A cane's height is locked by a 6 mm pin that a spring holds out through the wall of a tube with a 16.6 mm bore. Design that spring. Take the pin's centre as datum. The pin has a 7.5 mm flange whose back lies 6.6 mm from the tube's axis, and a 3.5 mm tail to be riveted through the spring. The pin must stay square to the wall and move in by up to 6.8 mm. Old hands work it, so it should need well under 20 N when pressed, yet about 5 N must hold it out at rest. Other parts fill the tube from 6 mm above the datum upward, and on the side away from the pin from 3 mm below it upward. Below that the tube is empty for hundreds of millimetres. Rain gets in. Make it for 100,000 canes a year.

Length is free below the pin, so I use a long V of flat strip, which is soft and blanks and folds quickly at this volume. The strip is 0.8 mm thick, and of 301 stainless because the tube gets wet.

It is 10 mm wide for a reason: with both edges on the 16.6 mm bore, its face lies √(8.3² - 5²) = 6.6 mm from the axis, just where the flange needs it. The bore then holds the pin square.

The pin's leg runs 45 mm down to the bend and 5 mm above the pin. The other leg, 40 mm long, bears on the far wall and ends about 6 mm below the datum, clear of the parts above. Together they give about 1.1 N/mm, so 5.2 N at rest becomes about 12 N after 6 mm. The stress at the bend is then about 550 MPa, which hard 301 bears.

In the tube the V has 7.6° between its legs. Folded to that shape, the spring would only touch the far wall and hold the pin out with 0 N. So it is folded 7° wider, to 14.6°, and the program draws it so: the free leg's tip then stands 4.7 mm further out, which at 1.1 N/mm gives the 5.2 N at rest.

The inside bend radius is four thicknesses, and the tips' corners are rounded so that they slide on the bore.

CAD program (CadQuery, mm):

```python
"""Button spring, drawn free, as it is folded; the tube closes its V by 7 degrees.

One leg lies on the bore and holds the pin square, the other bears on the far wall; the origin is on the pin's centre line, at the back of its flange."""

from math import cos, radians, sin, sqrt
import cadquery as cq

LOWER_D = 19
LOWER_WALL = 1.2
LOWER_BORE = LOWER_D - 2 * LOWER_WALL
RIVET_D = 3.5
RIVET_PLAY = 0.1
LEAF_T, LEAF_W, LEAF_L, LEAF_END, LEAF_BEND, LEAF_SPLAY, LEAF_CORNER = 0.8, 10, 45, 5, 3.2, 7.6, 1
LEAF_PRELOAD = 7  # degrees by which the free V stands wider than LEAF_SPLAY, its angle in the tube
BUTTON_X = sqrt((LOWER_BORE / 2) ** 2 - (LEAF_W / 2) ** 2)  # the leaf's face, with both edges on the bore
LEAF_R = LEAF_BEND + LEAF_T
FREE_LEG = (2 * BUTTON_X - LEAF_R * (1 + cos(radians(LEAF_SPLAY)))) / sin(radians(LEAF_SPLAY))


def free_leg(radius, along):
    """A point on the free leg, by its distance from the bend's centre line and from the end of the bend."""
    c, s = cos(radians(LEAF_SPLAY + LEAF_PRELOAD)), sin(radians(LEAF_SPLAY + LEAF_PRELOAD))
    return (-LEAF_R - radius * c - along * s, -LEAF_L - radius * s + along * c)


spring = (
    cq.Workplane("XZ")
    .moveTo(0, LEAF_END)
    .lineTo(0, -LEAF_L)
    .tangentArcPoint(free_leg(LEAF_R, 0), relative=False)
    .lineTo(*free_leg(LEAF_R, FREE_LEG))
    .lineTo(*free_leg(LEAF_BEND, FREE_LEG))
    .lineTo(*free_leg(LEAF_BEND, 0))
    .tangentArcPoint((-LEAF_T, -LEAF_L), relative=False)
    .lineTo(-LEAF_T, LEAF_END)
    .close()
    .extrude(LEAF_W / 2, both=True)
)
spring = (
    spring.edges()
    .filter(lambda edge: edge.Length() < 2 * LEAF_T and edge.Center().z > -LEAF_L / 2)
    .fillet(LEAF_CORNER)
)
rivet_hole = cq.Workplane("YZ").circle((RIVET_D + RIVET_PLAY) / 2).extrude(-LEAF_T)

result = spring.cut(rivet_hole)
```
